We need the left wall of a rover's electronics box, two a year. The rest of the box is a folded aluminium shell, 382 mm long and 183 mm high, with 21.5 mm outside radii at its lower corners. At the top the shell has its own flanges, which reach 24 mm in from each end.

Positions are from the rear end and the bottom edge:
- emergency stop button, 22 mm size to IEC 60947-5-1, at 121 and 147 mm;
- charging socket with a 23.6 mm body, at 276 and 131 mm, with two M3 screws at 16 mm up and forward, and 16 mm down and back;
- air outlet, 52 mm across, at 76 and 96 mm, under a filter with four M4 screws on a 50 mm square;
- deck screws, M4, 15 mm inside the wall's outer face, at 34, 238, 262 and 348 mm.

The deck's seal lies on the top rim. The wall carries about 50 N of the deck's load and a hard slap on the button. Dust and splashes must stay out.

The wall is mostly holes in the right places, which suits lasered sheet. I use 1.52 mm 5052, which folds without cracking and welds well. The outline follows the shell's profile, so the corner seam can be TIG welded all round and needs no seal.

The top edge folds inward by 24 mm. This flange carries the deck screws and the seal, and stiffens the wall just 36 mm above the stop button, where the slap comes. It stops 0.5 mm short of the shell's own flanges, with reliefs cut at the ends of the bend. These leave slots 2 mm wide in the wall's upper edge, which need sealant.

The sheet is too thin for good threads. The four deck screws and the four filter screws therefore get 5.4 mm holes for M4 clinch nuts, pressed in while the blank is flat. The button's hole is 22.3 mm. The charging socket gets a 24 mm hole and two 3.4 mm clearance holes, because the socket brings its own threads.

The model, in build123d:

```python
"""Left side. y runs forward from a point 26 mm ahead of the rear end, and z up from the bottom edge.

The heights among the constants count from the ground, BOX_Z below the bottom edge.
"""

from build123d import *

SIDES = (-1, 1)
THIN = 1.52
THIN_R = 2
CLEAR = {3: 3.4, 4: 4.5, 5: 5.5, 6: 6.6}
CLINCH = {3: (4.2, 6.3, 1.5), 4: (5.4, 7.9, 2), 5: (6.4, 8.7, 2)}  # hole, body diameter, body height
BOX_Z = 159
BOX_X, BOX_FROM, BOX_TO, BOX_TOP, BOX_R, BOX_FLANGE = 166, -26, 356, 342, 20, 24
BOX_H = BOX_TOP - BOX_Z
SOCKET_HOLE = 24
SOCKET_SCREWS = 16
CHARGE_AT = (250, 290)  # charging socket in the left wall
OUTLET_AT = (50, 255)
FAN_SCREWS = 25
VENT_D = 52
BUTTON_Y, BUTTON_Z, BUTTON_HOLE = 95, 306, 22.3
DECK_SCREW_X, HATCH_SCREWS, NOSE_SCREWS = 151, {-1: (8, 212), 1: (8, 150)}, (236, 322)  # in HATCH_SCREWS, -1 is the left wall and 1 the right
UP = (Align.CENTER, Align.CENTER, Align.MIN)
CUT = Mode.SUBTRACT


def corners(x, y):
    return [(a * x, b * y) for a in SIDES for b in SIDES]


def about(middle, points):
    return [(middle[0] + x, middle[1] + y) for x, y in points]


def folded(path, t, radii):
    """The section of a sheet t thick, folded along its middle line with these inside radii."""
    points = [Vector(p) for p in path]
    ways = [(b - a).normalized() for a, b in zip(points, points[1:])]
    across = [Vector(-w.Y, w.X) for w in ways]
    mitres = [across[0], *((a + b) / (1 + a.dot(b)) for a, b in zip(across, across[1:])), across[-1]]
    left, right = ([p + m * (side * t / 2) for p, m in zip(points, mitres)] for side in (1, -1))
    with BuildSketch() as section:
        Polygon(*right, *left[::-1], align=None)
        for k, r in enumerate(radii, 1):
            inside, outside = (left, right) if ways[k - 1].cross(ways[k]).Z > 0 else (right, left)
            fillet(section.vertices().sort_by_distance(inside[k])[0], r)
            fillet(section.vertices().sort_by_distance(outside[k])[0], r + t)
    return section.sketch


def facing(point, way):
    """A place whose z axis points that way."""
    return Plane(point, z_dir=way).location


SOCKET_EARS = [(s * SOCKET_SCREWS, s * SOCKET_SCREWS) for s in SIDES]
FAN_BOLTS = corners(FAN_SCREWS, FAN_SCREWS)


def box_side(s):
    """The wall on side s; its outer face lies on x = 0."""
    wall, top, free = -s * THIN / 2, BOX_H - THIN / 2, BOX_FLANGE + 0.5
    section = folded([(wall, BOX_H / 2), (wall, top), (-s * BOX_FLANGE, top)], THIN, [THIN_R])
    with BuildPart() as side:
        with BuildSketch(Plane.YZ) as outline:
            with Locations((BOX_FROM, 0)):
                Rectangle(BOX_TO - BOX_FROM, BOX_H, align=Align.MIN)
            fillet(outline.vertices().group_by(Axis.Y)[0], BOX_R + THIN)
            fillet(outline.vertices().group_by(Axis.Y)[-1], THIN_R + THIN)
            with Locations(((BOX_FROM + BOX_TO) / 2, BOX_H)):
                RectangleRounded(BOX_TO - BOX_FROM - 2 * free + 4, 4 * (THIN_R + THIN), 0.9, mode=CUT)  # bend reliefs
        extrude(amount=-s * THIN)
        extrude(Plane.XZ.offset(-BOX_FROM - free) * section, BOX_TO - BOX_FROM - 2 * free, dir=(0, 1, 0))
        with Locations(*[(s * (DECK_SCREW_X - BOX_X), y, top) for y in HATCH_SCREWS[s] + NOSE_SCREWS]):
            Cylinder(CLINCH[4][0] / 2, THIN, mode=CUT)
    return side.part


with BuildPart() as side:
    add(box_side(-1))
    with Locations(facing((0, BUTTON_Y, BUTTON_Z - BOX_Z), (1, 0, 0))):
        Cylinder(BUTTON_HOLE / 2, THIN, align=UP, mode=CUT)  # 22 mm control, IEC 60947-5-1
    with BuildSketch(Plane.YZ.shift_origin((0, 0, -BOX_Z))):
        for points, d in (([CHARGE_AT], SOCKET_HOLE), (about(CHARGE_AT, SOCKET_EARS), CLEAR[3]), ([OUTLET_AT], VENT_D), (about(OUTLET_AT, FAN_BOLTS), CLINCH[4][0])):
            with Locations(*points):
                Circle(d / 2)
    extrude(amount=THIN, mode=CUT)

result = side.part
```
